Belt and rails of a robot's moving table need shielding from dust and dropped screws along 490 mm, between two end sheets 115 mm wide and 27 mm high that carry the cover. The table's saddle wraps round it: from the deck surface on the centre line, the saddle's bridge inside is 99 mm wide and 21 mm high, its wings pass outwards between 1 and 5 mm up, its ears rise from 59 mm either side, and the table plate runs above at 29.5 mm. A hand may rest on the cover with 50 N, and it must not touch anything that moves; 300 a year.

The saddle leaves a thin gap that is the same along the whole length, which suits an extruded channel in 6063 with 2 mm walls. It is 115 mm wide, 1.5 mm inside the ears on each side. The top is 27 mm up, with 2.5 mm to the table plate above and 4 mm to the bridge below.

The skirts end 6 mm above the deck, so the wings pass under them with 1 mm to spare. They also make the cover stiff. Skirts and top together have about 8,700 mm⁴, and 50 N at mid-length bends them by 50 x 490³ / (48 x 69,000 x 8,700) = 0.2 mm.

Round screw ports run along both upper corners, where they stay 1.8 mm clear of the bridge. After sawing, only their ends are drilled and tapped M3 for the end sheets. No screw comes through the top.

The model, in build123d:

```python
"""Y cover."""

from build123d import *

RIGHT = (1, 0, 0)
LEFT = (-1, 0, 0)
CUT = Mode.SUBTRACT
PITCH = {3: 0.5, 4: 0.7, 5: 0.8, 6: 1, 10: 1.5}
BASE_L = 490
COVER_WALL = 2
Y_COVER_W = 115
Y_COVER_H = 27
Y_COVER_SKIRT = 21
Y_COVER_PORT = (53.7, 23.3)


def frame(origin, z_dir, x_dir=None):
    return Plane(origin, x_dir=x_dir or ((0, 1, 0) if abs(z_dir[0]) > 0.9 else (1, 0, 0)), z_dir=z_dir).location


def both(*values):
    return [side * value for value in values for side in (-1, 1)]


def grid(xs, ys, zs):
    """All points with these coordinates; each is a number or a list."""
    xs, ys, zs = ([v] if isinstance(v, (int, float)) else v for v in (xs, ys, zs))
    return [(x, y, z) for x in xs for y in ys for z in zs]


def outline(plane, corners):
    """A sketch through corners (a, b) or (a, b, radius)."""
    with BuildSketch() as sketch:
        with BuildLine():
            Polyline(*[c[:2] for c in corners], close=True)
        make_face()
        for a, b, *radius in corners:
            if radius and radius[0]:
                fillet(sketch.vertices().sort_by_distance((a, b, 0))[0], radius[0])
    return plane * sketch.sketch


def prism(plane, corners, amount, mode=Mode.ADD):
    extrude(outline(plane, corners), amount=amount, dir=plane.z_dir, mode=mode)


def mirrored(half):
    """The corners of a section that is symmetric about a = 0."""
    return half + [(-c[0], *c[1:]) for c in half[::-1]]


def rounds(points, way, d, depth, mode=Mode.ADD):
    """Cylinders that stand on the points."""
    with Locations(*[frame(p, way) for p in points]):
        Cylinder(d / 2, depth, align=(Align.CENTER, Align.CENTER, Align.MIN), mode=mode)


def holes(points, way, d, depth, counterbore=None, countersink=None, point=False):
    """Holes into a face that looks toward way; counterbore is (diameter, depth)."""
    top = (Align.CENTER, Align.CENTER, Align.MAX)
    with Locations(*[frame(p, way) for p in points]):
        Cylinder(d / 2, depth, align=top, mode=CUT)
        if counterbore:
            Cylinder(counterbore[0] / 2, counterbore[1], align=top, mode=CUT)
        if countersink:
            Cone(d / 2, countersink / 2, (countersink - d) / 2, align=top, mode=CUT)
        if point:
            with Locations((0, 0, -depth)):
                Cone(0, d / 2, 0.3 * d, align=top, mode=CUT)


def tapped(points, way, size, depth):
    """Blind tapped holes, drilled three pitches deeper than the thread."""
    holes(points, way, size - PITCH[size], depth + 3 * PITCH[size], counterbore=(size, depth), point=True)


def along_x(x):
    return Plane.YZ.offset(x)


def y_cover_bar():
    with BuildPart() as bar:
        half, low = Y_COVER_W / 2, Y_COVER_H - Y_COVER_SKIRT
        prism(along_x(-BASE_L / 2), mirrored([(half, Y_COVER_H, 1), (half, low, 0.5), (half - COVER_WALL, low, 0.5), (half - COVER_WALL, Y_COVER_H - COVER_WALL)]), BASE_L)
        rounds(grid(-BASE_L / 2, both(Y_COVER_PORT[0]), Y_COVER_PORT[1]), RIGHT, 6, BASE_L)  # screw ports
    return bar.part


with BuildPart() as cover:
    add(y_cover_bar())
    for x, way in ((-BASE_L / 2, LEFT), (BASE_L / 2, RIGHT)):
        tapped(grid(x, both(Y_COVER_PORT[0]), Y_COVER_PORT[1]), way, 3, 8)

result = cover.part
```
